Inside an oil-filled gearbox on a welding positioner, a bronze worm wheel slides onto the end of a 50 mm shaft, and something must stop it from coming off. The wheel's hub is 80 mm across and ends 0.1 mm short of the shaft's end. The corners of its two keyways reach out to a radius of 29.6 mm, and their keys must stay in too. The shaft's end has a central M8 thread, 22 mm deep. The gearbox cover lies only 7.8 mm beyond the shaft's end. The worm pushes the wheel outward with up to 2 kN at slow speed. Build rate: 30 a year.

There are 7.8 mm for both the retainer and its fastener, so I use a disc with a sunk screw. At 6.5 mm thick it leaves 1.3 mm to the cover. The 90 degree countersink, 18 mm wide and 4.5 mm deep, takes the M8 head and leaves 2 mm of full bore below it.

A diameter of 63 mm reaches 6.5 mm past the shaft all round and, inside its chamfer, still covers the keyways' corners by 1 mm, so wheel and keys are held together. The disc clamps on the shaft's end, not on the hub, and the wheel keeps its 0.1 mm of play.

The load is small: 2,000 N on the screw's 36.6 mm² is 55 MPa. Mild steel will do, turned from bar with 0.8 mm chamfers. In oil it needs no paint.

The model, in build123d:

```python
"""End washer."""

import math
from build123d import *

EDGE = 0.8  # lead-in chamfer
CLEAR = {3: 3.4, 5: 5.5, 6: 6.6, 8: 9.0, 10: 11.0, 12: 13.5, 16: 17.5}
END_WASHER = [(63, 6.5)]


def step_line(steps, start=0, side=1, edge=EDGE):
    """(radius, z) along steps of (diameter, z of its end[, diameter there]) with the sharp corners chamfered; side is -1 in a bore."""
    line, ends = [], [(s[0], s[-1] if len(s) > 2 else s[0]) for s in steps]
    for k, (step, (d0, d1)) in enumerate(zip(steps, ends)):
        rise0 = side * (d0 - ends[k - 1][1]) / 2 if k else edge
        rise1 = side * (d1 - ends[k + 1][0]) / 2 if k + 1 < len(steps) else edge
        c0, c1 = (min(edge, rise) if d0 == d1 else 0 for rise in (rise0, rise1))
        line += [(d0 / 2 - side * c0, start), (d0 / 2, start + c0)] if c0 > 0 else [(d0 / 2, start)]
        line += [(d1 / 2, step[1] - c1), (d1 / 2 - side * c1, step[1])] if c1 > 0 else [(d1 / 2, step[1])]
        start = step[1]
    return [p for p, q in zip(line, [None] + line) if not q or math.dist(p, q) > 1e-6]


def turned(outside, bore=None, start=0):
    """The half section of a turned piece, to be revolved about z."""
    inner = step_line(bore, start, -1) if bore else [(0, start), (0, outside[-1][1])]
    with BuildSketch(Plane.XZ) as section:
        Polygon(*step_line(outside, start), *reversed(inner), align=None)
    return section.sketch


with BuildPart() as washer:
    revolve(turned(END_WASHER), Axis.Z)
    with Locations((0, 0, END_WASHER[0][1])):
        CounterSinkHole(CLEAR[8] / 2, 9, counter_sink_angle=90)

result = washer.part
```
